Visitors snap this piece by hand to show that a crawling robot survives losing an arm, so it should break at 10 N or less on the foot but bear the 5.7 N that the robot's own drive can put there, 130 mm from the swinging axis. Taking that axis and the piece's top face as datum, it hangs from a horn 18 mm across with four M2 threads on a 9 mm square and a hub 7.7 mm across that stands 2.4 mm down, and it carries a foot centred 119 mm out with the same screw pattern, whose slot is 20.4 mm wide from 104 to 105.2 mm and 13.6 mm wide from there to 132 mm. It also acts as the foot's spring and should give 5 to 12 mm under 1.5 N; ten a year are fitted new, spares must cost next to nothing, and use is indoors.

The piece must be springy, weak in a known place and cheap. PLA suits that, because it snaps where aluminium would only bend. It is printed flat so that its beads run lengthwise and the break does not depend on how well layers bond.

A section of 20 x 2.4 mm settles both demands. Its stiffness is about 3 x 3,300 x 23 / 110³ = 0.17 N/mm, so 1.5 N bends it by 9 mm. The most stressed section crosses two 2.2 mm screw holes at the horn and has 15 mm³. There the drive's 5.7 N gives 5.7 x 126 / 15 = 48 MPa. At 60 MPa, about 7 N, it should break; that needs testing.

The outer end narrows to a tongue of 13.2 mm for the foot's slot. Its stress stays low, as the load is close by, so the break comes at the horn and the foot can be used again. The tongue's holes are 2.4 mm, since both pieces there are printed.

The part in CadQuery (millimetres):

```python
"""Strip. The outer arm, which is meant to break; its top face lies on z = 0."""

import cadquery as cq

LEAD_IN = 0.4
M2_CLEAR = 2.2
M2_LOOSE = 2.4
HORN_SQUARE, HORN_CLEAR = 9, 8
STRIP_W, STRIP_T, FOOT_X = 20, 2.4, 119
FOOT_L = 30
TONGUE_W, TONGUE_SHOULDER, FOOT_END_WALL, STRIP_PLAY = 13.2, 1, 2, 0.2
HORN_HOLES = [(x * HORN_SQUARE / 2, y * HORN_SQUARE / 2) for x in (-1, 1) for y in (-1, 1)]

shoulder = FOOT_X - FOOT_L / 2 + TONGUE_SHOULDER
tip = FOOT_X + FOOT_L / 2 - FOOT_END_WALL - STRIP_PLAY

strip = (
    cq.Workplane("XY")
    .moveTo(0, -STRIP_W / 2)
    .lineTo(shoulder, -STRIP_W / 2)
    .lineTo(shoulder, -TONGUE_W / 2)
    .lineTo(tip, -TONGUE_W / 2)
    .lineTo(tip, TONGUE_W / 2)
    .lineTo(shoulder, TONGUE_W / 2)
    .lineTo(shoulder, STRIP_W / 2)
    .lineTo(0, STRIP_W / 2)
    .threePointArc((-STRIP_W / 2, 0), (0, -STRIP_W / 2))
    .close()
    .extrude(-STRIP_T)
    .pushPoints([(0, 0)])
    .cskHole(HORN_CLEAR, HORN_CLEAR + 2 * LEAD_IN, 90)
    .pushPoints(HORN_HOLES)
    .hole(M2_CLEAR)
    .pushPoints([(FOOT_X + x, y) for x, y in HORN_HOLES])
    .hole(M2_LOOSE)  # ISO 273 medium, as strip and foot are both printed
)

result = strip
```
